Eighty track rollers a year each turn on two 20 x 47 x 14 mm ball bearings, and the bearings' inner rings must be held apart on the fixed axle. The axle measures 19.99 mm, the inner rings are 28.6 mm across, and the roller's 25 mm bore turns round the space between them. Inside the roller, the shoulders for the outer rings are 80.0 mm apart. The second bearing is pressed in after this part, then come the axle and a sleeve that takes up to 12 kN to press home, and none of that force may pass through the balls.

If this spacer were shorter than the 80.0 mm between the shoulders, the second outer ring would seat first and the pressing force would go through the balls. I make it 80.2 mm long. The inner ring then meets it while the outer ring is still 0.2 mm short of its shoulder. The end faces are held within 0.05 mm. For the roller's shoulders, though, the general tolerance ISO 2768-m, ±0.3 mm, is too wide. At 80.3 mm apart they would stop the outer ring 0.15 mm before the inner ring meets a tube of 80.15 mm, and the balls would take the force. So I ask the roller's designer to hold this distance to 80.0 ± 0.1 mm on the roller's drawing, which leaves at least 0.05 mm.

It is precision tube of steel E355, cold drawn and stress-relieved, 24 mm outside with a 1.8 mm wall, cut and faced to length. The 20.4 mm bore slips over the axle, which centres it within about 0.2 mm. That leaves 0.3 mm to the turning bore at the closest point.

The section is 125 mm², so 12 kN gives 96 MPa against a yield of 450. The ends carry more: the inner rings' corners are rounded by at least 1 mm and may take up to 1.5 mm, so the tube may bear only from 23 to 24 mm across, on 37 mm², at 325 MPa. Mild steel yields at 235 MPa, and ends that crush use up the lead over the outer ring. That is why I chose E355, whose yield is 1.38 times the load on the ends. It sits behind the roller's seals, so oil is enough protection.

The part in CadQuery (millimetres):

```python
"""Roller distance tube."""

import cadquery as cq

BEARING_W = 14
SEAL_ROOM = 8
ROLLER_W = 124
DISTANCE_D, DISTANCE_WALL = 24, 1.8  # the tube between the inner rings; the axle centres it within 0.2; steel E355, cold drawn and stress-relieved, so that its ends don't crush
BEARING_FLOAT = 0.2  # the outer bearing is pressed by both rings until it meets the tube, this far short of its shoulder, so no force goes through the balls; the roller's shoulders are to be 80.0 +/- 0.1 apart
ROLLER_DISTANCE = ROLLER_W - 2 * (SEAL_ROOM + BEARING_W) + BEARING_FLOAT


def make_pipe(d, wall, length):
    return cq.Workplane("XY").circle(d / 2).circle(d / 2 - wall).extrude(length)


result = make_pipe(DISTANCE_D, DISTANCE_WALL, ROLLER_DISTANCE)
```
